- The moving table of a six-legged motion platform; loads are bolted on top.
- Datum: the centre of the upper face, x toward the bow.
- Three leg mounts below, centred 270 mm out at 0, 120 and 240 degrees, each 48 mm (radial) × 130 mm. Each has eight M5 screws from below: two groups of 28 × 31 mm, 40 mm to either side of its middle. They reach 9 mm past the mount.
- Each mount has two 5 mm dowels, 16 mm in and out from its middle, standing 8 mm proud.
- Load stand: four M5 screws from below at 146 × 126 mm.
- A pointer with an 8 mm M5 stud marks the bow, on the edge.
- Payload 50 kg, tilting to 20 degrees; the plate should weigh no more than about 12 kg.
- Width up to 700 mm. Thirty a year, indoors, in public view.

The mounts reach 294 mm from the centre, so a square of 610 mm just covers them and leaves room on top for other loads.

At 10 mm thick in 6061 it weighs 0.61 × 0.61 × 0.01 × 2,700 = 10 kg; steel would weigh 29. The thickness comes from the threads: the mount screws get 9 mm of engagement, and the edge can take the pointer's M5 hole. Strength follows easily. A third of 490 N, on a 200 mm lever and a strip 150 mm wide, bends the plate with about 13 MPa.

A flat plate with through holes suits the laser. The holes are then drilled and tapped in one jig, so that the three mounts keep their places. Dowel holes of 5.1 mm let the mounts drop on without force. The threads and the dowel holes are masked for the light powder coat: at 0.06 mm on each wall it would narrow the dowel holes to 4.98 mm, too tight for the dowels. Corners are rounded to 15 mm, as people stand near.

The part in CadQuery (millimetres):

```python
"""Top plate."""

import math
import cadquery as cq

TAP_DRILL = {3: 2.5, 4: 3.3, 5: 4.2}
CLEAR = {3: 3.4, 4: 4.5, 5: 5.5}
PITCH = {3: 0.5, 4: 0.7, 5: 0.8}
YOKE_BOLTS = (28, 31)
TOP_R = 270
TOP_PAIR = 80
PLATE_W, PLATE_T, PLATE_R = 610, 10, 15
DOWEL_SPAN = 32
DOWEL_SLIP = 5.1
POINTER_STUD = 8
STAND_BOLTS = (146, 126)


def tan(degrees):
    return math.tan(math.radians(degrees))


def grid(width, height, x=0, y=0):
    """The corners of a rectangle."""
    return [(x + a * width / 2, y + b * height / 2) for a, b in ((1, 1), (-1, 1), (-1, -1), (1, -1))]


def row(pitch, count):
    return [(k - (count - 1) / 2) * pitch for k in range(count)]


def turned(steps):
    """A solid of revolution about Z through (diameter, z) points."""
    return (
        cq.Workplane("XZ")
        .polyline([(d / 2, z) for d, z in steps])
        .close()
        .revolve(360, (0, 0, 0), (0, 1, 0))
    )


def drilled(d, depth, tap=0, tap_depth=0, point=140):
    """The room of a blind hole that runs down from z = 0, with its thread and the drill's point."""
    thread = [(tap, 0), (tap, -tap_depth), (d, -tap_depth)] if tap else [(d, 0)]
    return turned([(0, 0), *thread, (d, -depth), (0, -depth - d / 2 / tan(point / 2))])


def tapped(d, depth, point=140):
    return drilled(TAP_DRILL[d], depth + 3 * PITCH[d], d, depth, point)


def pair_bolts(spacing):
    return [bolt for y in row(spacing, 2) for bolt in grid(*YOKE_BOLTS, y=y)]


PAIR_ANGLES = (0, 120, 240)
MOUNT_DOWELS = [(x, 0) for x in row(DOWEL_SPAN, 2)]


def under_plate(holes):
    """Holes of one mount, for all three, in the plate's coordinates."""
    points = []
    for angle in PAIR_ANGLES:
        c, s = math.cos(math.radians(angle)), math.sin(math.radians(angle))
        points += [((TOP_R + x) * c - y * s, (TOP_R + x) * s + y * c) for x, y in holes]
    return points


plate = (
    cq.Workplane("XY")
    .rect(PLATE_W, PLATE_W)
    .extrude(-PLATE_T)
    .edges("|Z")
    .fillet(PLATE_R)
    .faces(">Z")
    .workplane(origin=(0, 0, 0))
    .pushPoints(under_plate(pair_bolts(TOP_PAIR)))
    .hole(5)
    .pushPoints(under_plate(MOUNT_DOWELS))
    .hole(DOWEL_SLIP)
    .pushPoints(grid(*STAND_BOLTS))
    .hole(CLEAR[5])
)

pointer_hole = (
    tapped(5, POINTER_STUD + 1.5, point=118)
    .rotate((0, 0, 0), (0, 1, 0), 90)
    .translate((PLATE_W / 2, 0, -PLATE_T / 2))
)

result = plate.cut(pointer_hole)
```
